This piece joins a glazing head's rotating spindle to the fork that holds the vacuum yoke. Datum: spindle axis and the rear face of your part.

- **Behind:** a 60 mm spindle of 42CrMo4 enters from the rear and ends 19 mm ahead of the datum face. Its front end is bevelled 12 mm at 45° for the weld. A 76 mm gear hub bears against that face.
- **In front:** two 15 mm fork plates stand forward, their inner faces 42.5 mm above and below the axis. They reach 164 mm to each side, and carry the yoke's pins 140 mm to each side. The yoke's two 12 mm ears lie 0.5 mm inside them and stop against your part's front face.

A pane pressed against the building can put 6,000 N m of bending on the front before the controller stops, in any direction as the head turns. With the yoke swung aside, 400 kg twists the spindle with 1,620 N m. It works outdoors. Sixty a year.

With the head turned a quarter, the bending arrives as a couple at the two pins: 6,000 / 0.28 = 21.4 kN each, 110 mm out from the spindle's edge. That is 2,360 N m on the plate. At 127 mm wide and 20 mm thick its modulus is 8,470 mm³, so it sees 278 MPa, without counting the fork plates that stiffen it. S355 of this thickness yields at 345.

The outline is 328 × 127 mm. It ends level with the fork plates at the sides, and stands 6 mm beyond them above and below as a land for the weld. The fork plates are welded on that outer side only, as a fillet inside would foul the yoke's ears. A plain fillet is too weak there. With the head upright the bending pulls one plate forward with 6,000 / 0.1 = 60 kN, 7.5 mm inside the weld, and a 6 mm fillet, 4.2 mm in the throat, would see 60,000 × 7.5 / (328 × 4.2² / 6) = 467 MPa from bending alone. So the plates' outer rear edges must be bevelled 8 mm at 45° and the bevels filled, which brings bending and pull together to about 83 MPa.

The hole is 60.3 mm, an easy fit on the spindle, which stops 1 mm short of the front. The joint is welded there, so the rear face stays flat for the gear hub. The weld fills the spindle's bevel, 12 mm deep, and is dressed flush with the front face for the yoke's ears. It carries the twist at about 24 MPa. The bending is its hard case: 6,000,000 / (π × 30² × 12) = 177 MPa of shear, against about 199 at yield. The spindle's 42CrMo4 hardens and can crack beside a cold weld, so the joint is heated to 250–300 °C first, welded with low-hydrogen filler and cooled slowly.

One laser-cut plate, zinc plated after welding.

The part in FreeCAD (millimetres):

```python
"""Fork back."""

import FreeCAD as App
import Part
from FreeCAD import Vector

FORK_PLAY = 1  # along the pin, of an eye in its welded and coated fork
SPINDLE_D = 60
FORK_T = 20
FORK_EAR_T = 15
SWING_Y = 140
SWING_EAR_R = 24
SLEEVE = 60
HUB_EAR_T = 12

FORK_EAR_Z = SLEEVE / 2 + HUB_EAR_T + FORK_PLAY / 2

width = 2 * (SWING_Y + SWING_EAR_R)
height = 2 * (FORK_EAR_Z + FORK_EAR_T + 6)

back = Part.makeBox(FORK_T, width, height, Vector(0, -width / 2, -height / 2))
corners = [e for e in back.Edges
           if abs(abs(e.CenterOfMass.y) - width / 2) < 1e-4
           and abs(abs(e.CenterOfMass.z) - height / 2) < 1e-4]
back = back.makeFillet(6, corners)
back = back.cut(Part.makeCylinder((SPINDLE_D + 0.3) / 2, FORK_T + 2,
                                  Vector(-1, 0, 0), Vector(1, 0, 0)))

result = back
Part.show(result)
```
